Two equal supports carry a swinging wire pendulum above a round base, and should hardly be seen. Heights are from the base's top; depths go inward from the support's outer face.

1. The pendulum hangs on 2.4 mm steel axles, centred 122 mm up, 0.44 N on each. They must roll, not slide, and lift out upward by hand.
2. A bead on the axle stays outside the support. The pendulum may come within 14 mm of the outer face below 40 mm, and within 7 mm above that.
3. The base has a T-shaped socket 14 mm deep: a bar 30.5 x 3.8 mm at the outer face, and a stalk 8.1 wide reaching 11.5 inward. On the stalk's inner wall a sprung barb, 3.4 wide, stands out 0.65 mm with its lower edge 12 mm down. The socket's widths are those at the top: its walls lean in by 0.6° going down. Its mouth is chamfered 0.6 mm, and the two corners between bar and stalk are rounded to 1 mm.
4. The support plugs in and out by hand, one way round only.
5. A finger pushes with 10 N at the top, inward or outward.
6. 100,000 a year, at low cost.

"Hardly seen" and "low cost" point to clear polystyrene, moulded flat in a polished tool. It breaks at 35 to 45 MPa, so the root decides the shape.

The plate is 52 wide, 3.5 thick and 142 high. It runs on into the socket as a 30 mm tab. A foot 8 wide reaches 11.5 mm inward and goes down as the stalk; the T lets it in only one way. A gusset 2.5 thick joins foot and plate, and runs out on a 10 mm radius. Pushed outward, the worst section is 7 mm up: 10 × 135 / 58 mm³ = 23 MPa.

The axle lies in a keyhole of 16 mm, nearly seven times its own size, so it rolls. A 9 mm slot opens it to the top. A curved window below leaves a 5.5 mm band as the seat.

The stalk is cored out from its inner face. This keeps its walls near 2 mm, and the pocket's lower edge is what the barb catches.

CAD program (FreeCAD, mm):

```python
"""Upright. Lies flat, y upward from the base. The axle drops through the slot and rolls in the keyhole.
The plate runs on into the base as a wide tab; with the hollow stalk under the foot it makes a tapered peg."""

import FreeCAD as App
import Part
from FreeCAD import Vector
from math import cos, radians, sin, tan

draft_angle = 0.6
slope = tan(radians(draft_angle))
base_h = 30
wall = 2
upright_t = 3.5
upright_w = 52
upright_h = 142
foot_l, foot_w, foot_h, gusset_h = 8, 8, 2.5, 11
gusset_t, gusset_blend, foot_r = 2.5, 10, 1
peg_l = upright_t + foot_l
peg_w = 30
peg_h = 14
keyhole_d, keyhole_slot, window_r, window_w = 16, 9, 13.5, 5
axis_z = 152
wire = 2.4


def prism(points, direction):
    """A closed outline, extruded."""
    return Part.Face(Part.makePolygon(points + points[:1])).extrude(direction)


def drafted(bottom, top, height):
    """A flat-sided block from an outline on z = 0 to its drafted outline at the given height."""
    low = [Vector(x, y, 0) for x, y in bottom]
    high = [Vector(x, y, height) for x, y in top]
    faces = [Part.Face(Part.makePolygon(points + points[:1])) for points in (low, high)]
    for i in range(len(low)):
        faces.append(Part.Face(Part.makePolygon([low[i - 1], low[i], high[i], high[i - 1], low[i - 1]])))
    return Part.makeSolid(Part.makeShell(faces))


def tapered(length, width, height):
    """A block on z = 0 that narrows upward by the draft."""
    x, y, inset = length / 2, width / 2, height * slope
    x_top, y_top = x - inset, y - inset
    return drafted(
        [(-x, -y), (x, -y), (x, y), (-x, y)],
        [(-x_top, -y_top), (x_top, -y_top), (x_top, y_top), (-x_top, y_top)],
        height,
    )


def peg_side(width, y, z):
    """Half the width at y and z of a part that thins towards the peg's end and upward."""
    return width / 2 + y * slope - z * slope / cos(radians(draft_angle))


def upright_gusset():
    """Rounded at its root, and running out into the plate on a radius."""
    root_x = gusset_t / 2 - upright_t * slope
    tip_x = gusset_t / 2 - peg_l * slope
    section = prism([Vector(x, 0, z) for x, z in [
        (-foot_w / 2, 0), (foot_w / 2, 0), (foot_w / 2, upright_t), (root_x, upright_t),
        (tip_x, peg_l), (-tip_x, peg_l), (-root_x, upright_t), (-foot_w / 2, upright_t),
    ]], Vector(0, 2 * gusset_h, 0))
    box = App.BoundBox(
        -gusset_t / 2, 0.1, upright_t - 0.1, gusset_t / 2, 2 * gusset_h - 0.1, upright_t + 0.1)
    section = section.makeFillet(foot_r, [e for e in section.Edges if box.isInside(e.CenterOfMass)])
    side = prism([Vector(-foot_w, y, z) for y, z in [
        (foot_h, 0), (2 * gusset_h, 0), (2 * gusset_h, upright_t), (gusset_h, upright_t),
        (foot_h, peg_l - 0.4), (foot_h / 2, peg_l - 0.4),
    ]], Vector(2 * foot_w, 0, 0))
    bend = Vector(0, gusset_h, upright_t)
    edge = min(side.Edges, key=lambda e: e.CenterOfMass.distanceToPoint(bend))
    side = side.makeFillet(gusset_blend, [edge])
    return section.common(side)


keyhole_y, lean = axis_z - base_h - wire / 2 + keyhole_d / 2, peg_h * slope
flare = upright_t * slope


def keyhole_disc(radius, top_radius):
    """A drafted disc through the plate, about the keyhole's centre."""
    cone = Part.makeCone(radius, top_radius, upright_t)
    return cone.rotated(Vector(0, 0, 0), Vector(0, 0, 1), 90).translated(Vector(0, keyhole_y, 0))


# plate and tab, rounded where they meet
shoulder = upright_h - upright_w / 2
reach = foot_r * tan(radians(45 - draft_angle / 2))
round_x = peg_w / 2 - reach * sin(radians(draft_angle))
round_y = -reach * cos(radians(draft_angle))
tab_x = peg_w / 2 - lean
centre_x = peg_w / 2 + reach
side_x = upright_w / 2 - flare
round_top_x = round_x - flare * cos(radians(draft_angle))
round_top_y = round_y + flare * sin(radians(draft_angle))
tab_top_x = peg_side(peg_w, flare - peg_h, upright_t)
right = [
    (tab_x, -peg_h), (round_x, round_y), (centre_x, -foot_r), (centre_x, 0),
    (upright_w / 2, 0), (upright_w / 2, shoulder),
]
right_top = [
    (tab_top_x, flare - peg_h), (round_top_x, round_top_y), (centre_x, -foot_r), (centre_x, flare),
    (side_x, flare), (side_x, shoulder),
]
upright = drafted(
    right + [(-x, y) for x, y in reversed(right)],
    right_top + [(-x, y) for x, y in reversed(right_top)],
    upright_t,
)
for x, start in ((centre_x, 90), (-centre_x, draft_angle)):
    centre = Vector(x, -foot_r, 0)
    corner = Part.makeCone(
        foot_r, foot_r + flare, upright_t, centre, Vector(0, 0, 1), 90 - draft_angle)
    upright = upright.cut(corner.rotated(centre, Vector(0, 0, 1), start))
head = Part.makeCone(
    upright_w / 2, side_x, upright_t, Vector(0, shoulder, 0), Vector(0, 0, 1), 180)
upright = upright.fuse(head).removeSplitter()

# window below the keyhole
window = (
    keyhole_disc(window_r + window_w, window_r + window_w + flare)
    .cut(keyhole_disc(window_r, window_r - flare))
    .cut(tapered(upright_w, upright_w, upright_t).translated(Vector(0, keyhole_y + upright_w / 2, 0)))
)

# keyhole and its slot
slot = prism([Vector(x, keyhole_y, z) for x, z in [
    (-keyhole_slot / 2, 0), (keyhole_slot / 2, 0),
    (keyhole_slot / 2 + flare, upright_t), (-keyhole_slot / 2 - flare, upright_t),
]], Vector(0, upright_w, 0))
upright = upright.cut(window).cut(keyhole_disc(keyhole_d / 2, keyhole_d / 2 + flare)).cut(slot)

# foot and stalk
foot_top, foot_end = foot_w / 2 + foot_h * slope, foot_w / 2 - lean
low_y, high_y = peg_l * slope - peg_h, foot_h - peg_l * slope
low_x, high_x = peg_side(foot_w, low_y, peg_l), peg_side(foot_w, high_y, peg_l)
foot = drafted(
    [(-foot_end, -peg_h), (foot_end, -peg_h), (foot_top, foot_h), (-foot_top, foot_h)],
    [(-low_x, low_y), (low_x, low_y), (high_x, high_y), (-high_x, high_y)],
    peg_l,
)
upright = upright.fuse(foot).removeSplitter()
foot_box = App.BoundBox(
    -foot_w / 2 - 1, -peg_h / 2, upright_t - 0.1, foot_w / 2 + 1, foot_h + 0.5, upright_t + 0.1)
upright = upright.makeFillet(foot_r, [e for e in upright.Edges if foot_box.isInside(e.CenterOfMass)])
upright = upright.fuse(upright_gusset()).removeSplitter()

# hollow in the stalk
hollow = (
    tapered(foot_w - 2 * wall, peg_h - wall, foot_l)
    .rotated(Vector(0, 0, 0), Vector(1, 0, 0), 180)
    .translated(Vector(0, (wall - peg_h) / 2, peg_l))
)

# the peg thins towards its end
thinning = [
    prism([Vector(-peg_w, y, z) for y, z in points], Vector(2 * peg_w, 0, 0))
    for points in (
        [(-peg_h, lean), (-peg_h, 0), (0, 0)],
        [(-peg_h, peg_l), (-peg_h, peg_l - lean), (0, peg_l)],
    )
]

result = upright.cut(hollow).cut(thinning[0]).cut(thinning[1]).removeSplitter()
Part.show(result)
```
